Where a window robot meets a frame, something at each corner must roll along it instead of scraping. Heights are from the glass, radii from the roller's vertical axis.

The roller turns on a fixed acetal sleeve, 12.4 mm across at the top and 12.54 near the bottom. The sleeve ends in a flange 13.4 across, from height 3 to 4.2. Above, a fixed collar has its face at 11.3. The robot's cloth reaches 8 mm beyond the axis and must not touch the frame. The plate round the roller leaves a radius of 10.2 free. The corner can sink 1 mm toward the glass.

One roller may take the whole shove of the tracks, 47 N sideways. It gets wet and is never oiled. Four per robot, 240,000 a year.

An unlubricated roller on an acetal sleeve should be of a different plastic, so I choose PA6, which slides well on acetal and takes knocks. It is injection moulded in one piece.

The outside is 18 mm across. Its 9 mm radius reaches 1 mm beyond the cloth and stays inside the free 10.2. Pressed on the frame, the roller gives way by the 0.22 mm of clearance in its bore, so the cloth stays 9 - 0.22 - 8 = 0.78 mm off. The bore has 0.22 mm of clearance a side and follows the sleeve's slight taper. At 47 N the pressure is only about 47 / (12.4 x 6.7) = 0.6 MPa.

A counterbore 14.5 mm across and 1.35 deep sits over the flange, which keeps the roller from dropping off while its lower face stays about 3 mm above the glass. That leaves room for the corner to sink. The top is at 11.1, so the roller has 0.35 mm of play up and down in all and can't jam. Both outer edges are rounded by 0.6 mm to spare painted frames.

The part in OpenSCAD (millimetres):

```openscad
// Corner roller.

$fn = 96;
eps = 0.01;

ROLLER_D = 18;
ROLLER_Z = 3;
ROLLER_TOP = 11.1;
SLEEVE_D = 12.4;
SLEEVE_FLANGE = 13.4;
EDGE_R = 0.6;

bore = SLEEVE_D / 2 + 0.22;

// Outer profile of (r, z), with its rim edges rounded
module body_profile() {
    offset(r = EDGE_R) offset(delta = -EDGE_R)
        polygon([
            [0, ROLLER_Z],
            [ROLLER_D / 2, ROLLER_Z],
            [ROLLER_D / 2 - 0.1, ROLLER_TOP],
            [0, ROLLER_TOP]
        ]);
}

// Tapered bore with the recess for the sleeve's flange
module bore_profile() {
    polygon([
        [-eps, ROLLER_Z - eps],
        [SLEEVE_FLANGE / 2 + 0.55, ROLLER_Z - eps],
        [SLEEVE_FLANGE / 2 + 0.55, ROLLER_Z + 1.35],
        [bore + 0.07, ROLLER_Z + 1.35],
        [bore, ROLLER_TOP],
        [bore, ROLLER_TOP + eps],
        [-eps, ROLLER_TOP + eps]
    ]);
}

module roller() {
    rotate_extrude()
        difference() {
            body_profile();
            bore_profile();
        }
}

roller();
```
